The wrist body tilts between the cheeks of a robot's fork and carries the tool's reducer. 400 yearly. Origin at the wrist centre; y along the tilt axis, x forward; mm.

- Fork: inner faces at y = ±44.
- Tilt reducer, far side: output face y = 39, pilot 56. Its six M5 threads lie on a 45 circle at 20, 65, 115, 245, 295 and 340° from the rear; 96 N·m peak.
- Bearing housing, near side: seats on a face at y = −40 with a 31 spigot 10 long; the six long M5 screws come through it.
- Tool reducer: face x = 66, pilot 63, 23 deep, flange 72 square, four M5 on an 80 circle; 44 N·m.
- Two mitre gears, 29.3 across, mesh at the origin, one shaft from the near side and one from the front. They run in grease.
- Zero gauges: a 5 pin through the fork's far side enters the block's side at x = 49.8, 18.1 below the tool axis; a 5 wide blade sits in a notch in the front face's lower rim.

An emergency stop puts 470 N at x = 150, 50 off the tool axis. The arm is hosed down.

Two bores cross at the gears, and both reducers need solid seats round them. I make it a compact A356 sand casting, with the bores machined so that they meet square. The block's sides and the three ends lean 1° each way from a parting through both axes, as upright ones would tear the sand when the pattern is drawn. Over 36 mm that adds 0.6 mm a side; on the ends it comes off with the machining stock.

A 70 mm round barrel lies along the tilt axis, from y = −40 to 42, which leaves 2 mm or more to the fork. A 72 mm square block in front matches the tool reducer's flange; at the parting its sides stand 0.6 mm proud of the flange, and 7 mm from the fork. The near bore is 31 mm, which takes the spigot and lets the gear in; the front one is 32 behind the reducer's pilot.

The six long screws pass right through the barrel and clamp housing, body and reducer output together, so the body needs no threads there. Their holes leave 4 mm of wall to the near bore, and two of them pass over and under the front bore with 1.6 mm.

Two threaded ports let grease in and out.

The model, in build123d:

```python
"""Wrist body. Its front is toward -x here, so the brief's x = 66 is -66; z is up."""

import functools
import math
from collections import namedtuple
from build123d import *

STOCK = 3  # on the machined faces of castings
LEAD = 0.5  # lead-in chamfer
PITCH = {3: 0.5, 4: 0.7, 5: 0.8, 6: 1, 8: 1.25, 10: 1.5, 16: 2}  # ISO 261 coarse
CLEAR = {3: 3.4, 4: 4.5, 5: 5.5, 6: 6.6, 8: 9, 10: 11}  # ISO 273 medium
ZERO_PIN = 5  # a gauge pin or blade of this size drops across each joint at its zero
PORT_PITCH = 1
PORT_THREAD = 10
LOW = (Align.CENTER, Align.CENTER, Align.MIN)
HIGH = (Align.CENTER, Align.CENTER, Align.MAX)
Bore = namedtuple("Bore", "face steps cored fits", defaults=(0, ()))  # steps: (diameter, depth), widest first; depth 0 faces it
Flat = namedtuple("Flat", "face w h corner over", defaults=(10, STOCK + 1))
Undercut = namedtuple("Undercut", "face w h high cutter")  # the foot of a T-slot
Spigot = namedtuple("Spigot", "face d high shoulder cored")  # face: of the shoulder
Holes = namedtuple("Holes", "faces d depth kind sink", defaults=("drill", None))  # kind: drill, ream, tap, tap through, port; sink: (diameter, depth)


def under(x=0, y=0, z=0):
    return Plane((x, y, z), (1, 0, 0), (0, 0, -1))


def near(x=0, y=0, z=0):
    return Plane((x, y, z), (1, 0, 0), (0, -1, 0))


def far(x=0, y=0, z=0):
    return Plane((x, y, z), (1, 0, 0), (0, 1, 0))


def front(x=0, y=0, z=0):
    return Plane((x, y, z), (0, 1, 0), (-1, 0, 0))


def rear(x=0, y=0, z=0):
    return Plane((x, y, z), (0, 1, 0), (1, 0, 0))


def polar(r, angle):
    return r * math.cos(math.radians(angle)), r * math.sin(math.radians(angle))


def spots(face, points):
    return [Plane(face.from_local_coords(p), face.x_dir, face.z_dir) for p in points]


def ring(face, d, count):
    """A screw circle: count holes evenly spaced from half a pitch, or one at each angle of a list."""
    angles = count if isinstance(count, list) else [(k + 0.5) * 360 / count for k in range(count)]
    return spots(face, [polar(d / 2, a) for a in angles])


def thread_pitch(holes):
    return PORT_PITCH if holes.kind == "port" else PITCH[holes.d] if holes.kind.startswith("tap") else 0


def thread_depth(holes):
    return PORT_THREAD if holes.kind == "port" else holes.depth


def drill_depth(holes):
    return holes.depth + 3 * PITCH[holes.d] if holes.kind == "tap" else holes.depth


def machine(*features):
    """Cuts flats, spigots, bores and holes out of the part that is being built."""
    for f in features:
        if isinstance(f, Flat):
            with BuildSketch(f.face) as area:
                RectangleRounded(f.w, f.h, f.corner)
            extrude(area.sketch, f.over, mode=Mode.SUBTRACT)
        elif isinstance(f, Undercut):
            with BuildSketch(f.face) as area:
                RectangleRounded(f.w, f.h, f.cutter / 2)
            extrude(area.sketch, f.high, mode=Mode.SUBTRACT)
        elif isinstance(f, Spigot):
            over, out = f.high + STOCK + 1, f.shoulder / 2 + STOCK
            add(turned([(0, over), (out, over), (out, 0), (f.d / 2, 0), (f.d / 2, f.high - LEAD), (f.d / 2 - LEAD, f.high), (0, f.high)]).moved(f.face.location), mode=Mode.SUBTRACT)
        elif isinstance(f, Bore):
            line, mouth = [(0, STOCK + 2)], 0
            for d, depth in f.steps:
                line.append((d / 2 + LEAD * (d in f.fits), line[-1][1]))
                if d in f.fits:
                    line += [(d / 2 + LEAD, -mouth), (d / 2, -mouth - LEAD)]
                line.append((d / 2, -depth))
                mouth = depth
            add(turned([*dict.fromkeys(line), (0, -mouth)]).moved(f.face.location), mode=Mode.SUBTRACT)
        else:
            line = [(0, STOCK), (f.sink[0] / 2, STOCK), (f.sink[0] / 2, -f.sink[1]), (f.d / 2, -f.sink[1])] if f.sink else [(0, STOCK), (f.d / 2, STOCK)]
            line.append((f.d / 2, -thread_depth(f)))
            if f.kind in ("tap", "port"):
                line += [((f.d - thread_pitch(f)) / 2, -deep) for deep in (thread_depth(f), drill_depth(f))]
            hole = turned([*line, (0, -drill_depth(f))])
            add([hole.moved(p.location) for p in f.faces], mode=Mode.SUBTRACT)


def turned(outline):
    """The solid that an outline of (radius, z) points sweeps about z."""
    with BuildPart() as p:
        with BuildSketch(Plane.XZ):
            with BuildLine():
                Polyline(*outline, close=True)
            make_face()
        revolve(axis=Axis.Z)
    return p.part.solid()


def rod(face, d, length, mode=Mode.ADD):
    """Adds or cuts a cylinder that stands on a plane, or hangs under it if the length is negative."""
    with Locations(face):
        Cylinder(d / 2, abs(length), align=LOW if length > 0 else HIGH, mode=mode)


Dowel = namedtuple("Dowel", "d length circle angle")  # a diamond pin, pressed into a link: it clocks the link on its pilot
Reducer = namedtuple("Reducer", "ratio pilot back flange thick circle screw screws bore output face out_circle out_screw out_screws dowel rings", defaults=(None, ()))  # rings: O-rings in the output's face
R5 = Reducer(80, pilot=72, back=13, flange=93, thick=10, circle=82, screw=5, screws=8, bore=56, output=56, face=23, out_circle=45, out_screw=5, out_screws=[20, 65, 115, 245, 295, 340])
R6 = Reducer(50, pilot=63, back=23, flange=72, thick=10, circle=80, screw=5, screws=4, bore=48, output=52, face=22, out_circle=42, out_screw=4, out_screws=8, dowel=Dowel(4, 8, 42, 0))
CHEEK_ROUND = 58
J5_FACE = 62
J5_ZERO_AT = polar(CHEEK_ROUND - 5, 160)
WRIST_ROUND, WRIST_NEAR, WRIST_FAR, WRIST_BLOCK, WRIST_BLOCK_BACK, WRIST_EDGE = 70, -40, 42, R6.flange, -39, 9
J6_FACE = -66
MITRE_ROOM = 31
DRAFT = math.tan(math.radians(1))  # each way from the casting's parting, which lies through both axes
J5_OUTPUT = J5_FACE - R5.face
WRIST_PLUGS = [under(0, -14, -WRIST_ROUND / 2), rear(WRIST_ROUND / 2, 10)]  # the grease's inlet and outlet


def zero_notch(face, rim, long):
    """A notch for the gauge blade in a rim, along the face's y"""
    return Flat(spots(face.offset(-long), [(0, rim + math.copysign(1.5, rim))])[0], ZERO_PIN, 9, 2, long + 0.5)


WRIST_CUTS = {
    "near side": [Bore(near(y=WRIST_NEAR), [(WRIST_ROUND + 4, 0), (MITRE_ROOM, 18 - WRIST_NEAR)], 0, (MITRE_ROOM,)),
                  Holes(ring(near(y=WRIST_NEAR), R5.out_circle, R5.out_screws), CLEAR[R5.out_screw], -WRIST_NEAR + 2)],
    "far side": [Bore(far(y=WRIST_FAR), [(WRIST_ROUND + 4, 0), (R5.output, WRIST_FAR - J5_OUTPUT)], 0, (R5.output,)),
                 Holes(ring(far(y=J5_OUTPUT), R5.out_circle, R5.out_screws), CLEAR[R5.out_screw], J5_OUTPUT + 2),
                 Holes(spots(far(y=WRIST_BLOCK / 2), [J5_ZERO_AT]), ZERO_PIN, 5, "ream")],
    "nose": [Flat(front(J6_FACE), WRIST_BLOCK + 20, WRIST_BLOCK + 20),
             Bore(front(J6_FACE), [(R6.pilot, R6.back + 1), (MITRE_ROOM + 1, -J6_FACE - 4)], 0, (R6.pilot,)),
             Holes(ring(front(J6_FACE), R6.circle, R6.screws), R6.screw, 11, "tap"),
             zero_notch(front(J6_FACE), WRIST_BLOCK / 2 + 1, 8)],
    "jig": [Holes(WRIST_PLUGS, 8, PORT_THREAD + 2, "port"), Holes(WRIST_PLUGS, 5, (WRIST_ROUND - MITRE_ROOM) / 2 + 1)],
}


def half_square(x, side, corner):
    """The sketch of a rounded square's upper half, whose sides lean out toward the parting."""
    high, foot = side / 2, side / 2 * (1 + DRAFT)
    with BuildSketch(rear(x)) as s:
        Polygon((-foot, 0), (foot, 0), (high, high), (-high, high), align=None)
        fillet(s.vertices().group_by(Axis.Y)[-1], corner)
    return s.sketch


@functools.cache
def wrist_casting():
    start, up = J6_FACE - STOCK - 1, WRIST_BLOCK / 2 + 4
    with BuildPart() as p:
        extrude(half_square(start, WRIST_BLOCK, WRIST_EDGE), WRIST_BLOCK_BACK - start, (1, 0, 0))
        fillet(p.faces().sort_by(Axis.X)[-1].edges().sort_by(Axis.Z)[1:], 3)  # all but the edge on the parting
        extrude(half_square(WRIST_BLOCK_BACK - 4, WRIST_ROUND - 2, WRIST_EDGE + 6), -WRIST_BLOCK_BACK + 4 - 6, (1, 0, 0))
        mirror(about=Plane.XY)
        rod(far(y=WRIST_NEAR - STOCK - 1), WRIST_ROUND, WRIST_FAR - WRIST_NEAR + 2 * STOCK + 2)
        for face, low, high in ((rear(), WRIST_NEAR - STOCK, WRIST_FAR + STOCK), (near(), J6_FACE - STOCK, WRIST_ROUND)):  # the three ends' stock is drafted too
            with BuildSketch(face):
                Polygon((low, -up), (high, -up), (high + up * DRAFT, 0), (high, up), (low, up), (low - up * DRAFT, 0), align=None)
            extrude(amount=2 * up, both=True, mode=Mode.INTERSECT)
    return p.part


with BuildPart() as p:
    add(wrist_casting())
    machine(*sum(WRIST_CUTS.values(), []))

result = p.part
```
